Design the turning disc that brings seven objectives in turn under a scanning microscope's light path. Datum: its axis, with z = 0 at its back face, 1 mm below a fixed carrier.

- Objectives: M25 × 0.75, 27 mm shoulders, 115 g. Their axes tilt 15° and meet the disc's axis at z = +119; each shoulder sits 135 mm from that point.
- Bearings: two of 10 × 19 × 5, 3 mm apart, from z = −2 to −15.
- Pinion: 18 teeth, module 0.8, 20°, axis parallel at 60.4 mm, z = −0.5 to −6.5.
- With an objective working at 270°, a 3 N plunger with a 3 mm round nose presses the back face at radius 48.5 and 192.9°.
- A Hall switch needs a 4 × 3 mm magnet at radius 44, midway between two objectives.

It turns at 60°/s and is wiped with alcohol. 80 a year.

The centre distance sets the teeth: 2 × 60.4/0.8 − 18 = 133, 6 mm wide. The body below them has a radius of 51.0, inside the 52.2 root, so a hob can run out.

I turn it from C360 brass, which cuts cleanly for teeth and fine threads, and chrome it against wiping. The underside is a 15° cone, so each seat needs only a 28.5 mm face, 1 mm deep, square to its objective. Seats lie at radius 34.9, 30.3 mm apart, which leaves 5.3 mm between the 25 mm holes there and under 3 mm at the back face.

The bearing bore is 18.99 mm for a light press, and ends at a 2 mm lip that takes the thrust. The plunger stands one and a half pitches from the working objective, so the seven 120° dimples lie midway between seats, clear of the objectives' holes. They are 0.93 mm deep. The magnet gets a 4.1 mm pocket, in line with one dimple; the 0.8 mm wall between them is enough against a 3 N plunger.

CAD program (build123d, mm):

```python
"""Nosepiece disc."""

import math
from functools import cache
from build123d import *

X, Y, Z = Vector(1, 0, 0), Vector(0, 1, 0), Vector(0, 0, 1)
ADD = Mode.ADD
CUT = Mode.SUBTRACT
HERE = Location()


def frame(at, z, x):
    """A place with its origin at a point and its z and x along two directions."""
    return Plane(at, x_dir=x, z_dir=z).location


def polar(radius, angle):
    return radius * math.cos(math.radians(angle)), radius * math.sin(math.radians(angle))


def point(place, *at):
    return (place * Pos(*at)).position


def heading(place, way):
    return point(place, *way) - place.position


BEARINGS = {"608": (8, 22, 7), "624": (4, 13, 5), "6800": (10, 19, 5)}
LEAD_IN = 0.4
SNUG = 0.01
SLIDE = (75, 26, 1)  # microscope slide: length, width and thickness; the thickness helps to place the disc in the microscope, but doesn't shape it
MODULE = 0.8
BACKLASH = 0.06
GEAR_WIDTH = 6
HOME_MAGNET = (4, 3)
GLUE_GAP = 0.1
PLUNGER_BALL = 3
PLUNGER_LIFT = 0.7
DIMPLE_ANGLE = 120
SWING_AT = (-316, 70, 0)
SWING_POSE = 210
LOADER = Pos(*SWING_AT)
TURRET = LOADER * Rot(0, 0, SWING_POSE)  # a frame of the slide loader; it places other magnets, not this disc's
CARRIAGE_Y = (-32, -22)
SLIDER_Y = (-65, -60)
ARM_FLOOR = 331
SLIDE_Z = 233
PARFOCAL = 45
OBJECTIVE_THREAD = 25
OBJECTIVE_FACE = 28.5
NOSE_SEATS = 7
NOSE_TILT = 15
SEAT_DISTANCE = 135
NOSE_BACK = 119
NOSE_TEETH = 133
NOSE_DETENT_R = 48.5
NOSEPIECE = Pos(0, 0, SLIDE_Z + SLIDE[2] + PARFOCAL + SEAT_DISTANCE) * Rot(NOSE_TILT, 0, 0) * Pos(0, 0, -NOSE_BACK)
OBJECTIVE_SEATS = [Rot(0, 0, 360 * k / NOSE_SEATS) * Pos(0, 0, NOSE_BACK) * Rot(-NOSE_TILT, 0, 0) * Pos(0, 0, -SEAT_DISTANCE) for k in range(NOSE_SEATS)]
CUBE_R = 37
CUBE_TURRET = Pos(0, -CUBE_R, ARM_FLOOR + 3)
MAGNETS = {"swing": TURRET * frame((39.8, 0, 85.5), X, Y), "lift": TURRET * frame((13, CARRIAGE_Y[1], 197), Y, X), "reach": TURRET * frame((-5, SLIDER_Y[1], 247), Y, X),
           "nosepiece": NOSEPIECE * Pos(0, 44, 0), "cubes": CUBE_TURRET * Pos(*polar(46, 126), 0) * Rot(180, 0, 0)}  # on the face that passes a Hall switch
FACES = {"x": (Plane.YZ, X), "y": (Plane.XZ, Y), "z": (Plane.XY, Z)}


def shape(points):
    """A flat outline through corners (u, v) or (u, v, radius)."""
    with BuildSketch() as sketch:
        with BuildLine():
            Polyline(*[p[:2] for p in points], close=True)
        make_face()
        for u, v, radius in (p for p in points if len(p) == 3 and p[2]):
            fillet(sketch.vertices().sort_by_distance((u, v, 0))[0], radius)
    return sketch.sketch


def slab(outline, span, axis="z", mode=ADD, on=HERE):
    """An outline, or its corners, extruded over a span along an axis."""
    plane, way = FACES[axis]
    face = on * Pos(way * span[0]) * plane.location * (shape(outline) if isinstance(outline, list) else outline)
    extrude(face, span[1] - span[0], dir=heading(on, way), mode=mode)


def rod(d, span, at=(0, 0), axis="z", mode=ADD, on=HERE):
    """A cylinder over a span along an axis."""
    with BuildSketch() as sketch:
        with Locations(*(at if isinstance(at, list) else [at])):
            Circle(d / 2)
    slab(sketch.sketch, span, axis, mode, on)


def turned(profile, mode=ADD, places=(HERE,)):
    """A half section of corners (radius, z), revolved about z at each place."""
    with BuildPart() as body:
        revolve(Plane.XZ.location * shape(profile), Axis.Z)
    with Locations(*places):
        add(body.part, mode=mode)


def gear_rim(teeth, span):
    """Adds a rim of involute teeth of 20 degrees to a blank; a tooth is centred on +x."""
    pitch, pressure = MODULE * teeth / 2, math.radians(20)
    base, root, tip = pitch * math.cos(pressure), pitch - 1.25 * MODULE, pitch + MODULE
    start = max(root, base)

    def flank(r, side, k):
        angle = math.acos(min(base / r, 1))
        half = (math.pi * MODULE / 2 - BACKLASH) / (2 * pitch) - math.tan(angle) + angle + math.tan(pressure) - pressure
        return polar(r, 360 * k / teeth + side * math.degrees(half))

    edges = []
    for k in range(teeth):
        rise, fall = ([flank(r, side, k) for r in (start, pitch, tip)] for side in (-1, 1))
        gap = [fall[0], *([flank(root, 1, k), flank(root, -1, k + 1)] if start > root else []), flank(start, -1, k + 1)]
        edges += [Edge.make_three_point_arc(*rise), Edge.make_three_point_arc(rise[2], polar(tip, 360 * k / teeth), fall[2]), Edge.make_three_point_arc(*fall[::-1])]
        edges += [Edge.make_line(a, b) for a, b in zip(gap, gap[1:])]
    slab(Face(Wire(edges), [Wire.make_circle(gear_core(teeth) - 0.2)]), span)


def gear_core(teeth):
    return MODULE * (teeth / 2 - 1.5)


def magnet_hole(axis, piece, depth=HOME_MAGNET[1]):
    rod(HOME_MAGNET[0] + GLUE_GAP, (-depth, 0.5), mode=CUT, on=piece.inverse() * MAGNETS[axis])


def dimples(places):
    """Shallow cones for a plunger's ball; z points into the piece."""
    half = math.radians(DIMPLE_ANGLE / 2)
    depth = PLUNGER_LIFT + PLUNGER_BALL / 2 * (1 / math.sin(half) - 1)
    turned([(0, 0), (depth * math.tan(half), 0), (0, depth)], CUT, places)


@cache
def make_nosepiece_disc():
    tip, slope = gear_core(NOSE_TEETH), math.tan(math.radians(NOSE_TILT))
    seat = OBJECTIVE_SEATS[0].position
    cone = [(r, seat.Z - 1 + (r + seat.Y) * slope) for r in (tip - 1, 18)]
    seat_r = (BEARINGS["6800"][1] - SNUG) / 2
    with BuildPart() as disc:
        turned([(8, 0), (tip, 0), (tip, -GEAR_WIDTH), (tip - 1, -GEAR_WIDTH), *cone, (seat_r + LEAD_IN, cone[1][1]), (seat_r, cone[1][1] + LEAD_IN), (seat_r, -2), (8, -2)])
        turned([(0, -3), (OBJECTIVE_FACE / 2, -3), (OBJECTIVE_FACE / 2, 0), (OBJECTIVE_THREAD / 2, 0), (OBJECTIVE_THREAD / 2, 20), (0, 20)], CUT, OBJECTIVE_SEATS)
        dimples([Pos(*polar(NOSE_DETENT_R, 90 + 360 * k / NOSE_SEATS), 0) * Rot(180, 0, 0) for k in range(NOSE_SEATS)])
        magnet_hole("nosepiece", NOSEPIECE)
        gear_rim(NOSE_TEETH, (-GEAR_WIDTH, 0))
    return disc.part


result = make_nosepiece_disc()
```
